Two cross-bars carry the plastic bodywork and lid of a patrol robot from its frame, one in front and one behind, 120 a year in all. Measured from the bar's middle, each rests on a steel ledge that is 130 mm long and 19 mm wide and takes M6 screws from above at ±57 mm. At ±252 mm an M6 screw comes up through the body's mount and the bar into a lid post, whose metal foot is 14 mm across. The positions of plastic and frame may differ by a millimetre. The front bar also holds a splash shield on each side, by M5 screws from below at ±76 and ±106 mm. Someone leaning on the lid can put 300 N on either end. It is damp in there.

This is a straight beam with holes, so I saw it from square 6061-T6 bar and drill it in a jig. A 19.05 mm bar matches the ledge and gives the 14 mm foot of the lid post a full seat.

The lid posts stand 195 mm outside the ledge's screws. With 300 N that is 58.5 Nm. Where the 8 mm hole crosses the bar, 11 mm of width is left, with a section modulus of 668 mm³. The stress is 88 MPa, about a third of what the alloy bears.

All four M6 holes are 8 mm, so the bar can be shifted by 1 mm each way before it is tightened. The length of 522 mm ends 2 mm beyond the lid post's foot.

The M5 threads for the shields are blind, 11 mm deep. Both bars get them, so that one part serves front and rear. The bar is anodised.

The model, in FreeCAD:

```python
"""Body bar. Screwed from above on to its seat, it carries the body by its arches, and the lid."""

import FreeCAD as App
import Part
from FreeCAD import Vector

Z = Vector(0, 0, 1)
BODY_BAR, BODY_BAR_L, LID_POST_X, SETTING_HOLE = 19.05, 522, 252, 8
BAR_SEAT_X = 57
SHIELD_SCREWS = (106, 76)


def both_sides(points):
    """Points of the left half, then their mirror images in reverse order."""
    return [*points, *((-p[0], *p[1:]) for p in reversed(points))]


def rods(diameter, starts, along, length):
    return [Part.makeCylinder(diameter / 2, length, Vector(*start), along) for start in starts]


part = Part.makeBox(BODY_BAR_L, BODY_BAR, BODY_BAR, Vector(-BODY_BAR_L / 2, -BODY_BAR / 2, -BODY_BAR / 2))
part = part.cut(rods(SETTING_HOLE, both_sides([(x, 0, -BODY_BAR / 2) for x in (BAR_SEAT_X, LID_POST_X)]), Z, BODY_BAR))
for diameter, depth in ((5, 11), (4.2, 14)):
    part = part.cut(rods(diameter, both_sides([(x, 0, -BODY_BAR / 2) for x in SHIELD_SCREWS]), Z, depth))

result = part
Part.show(result)
```
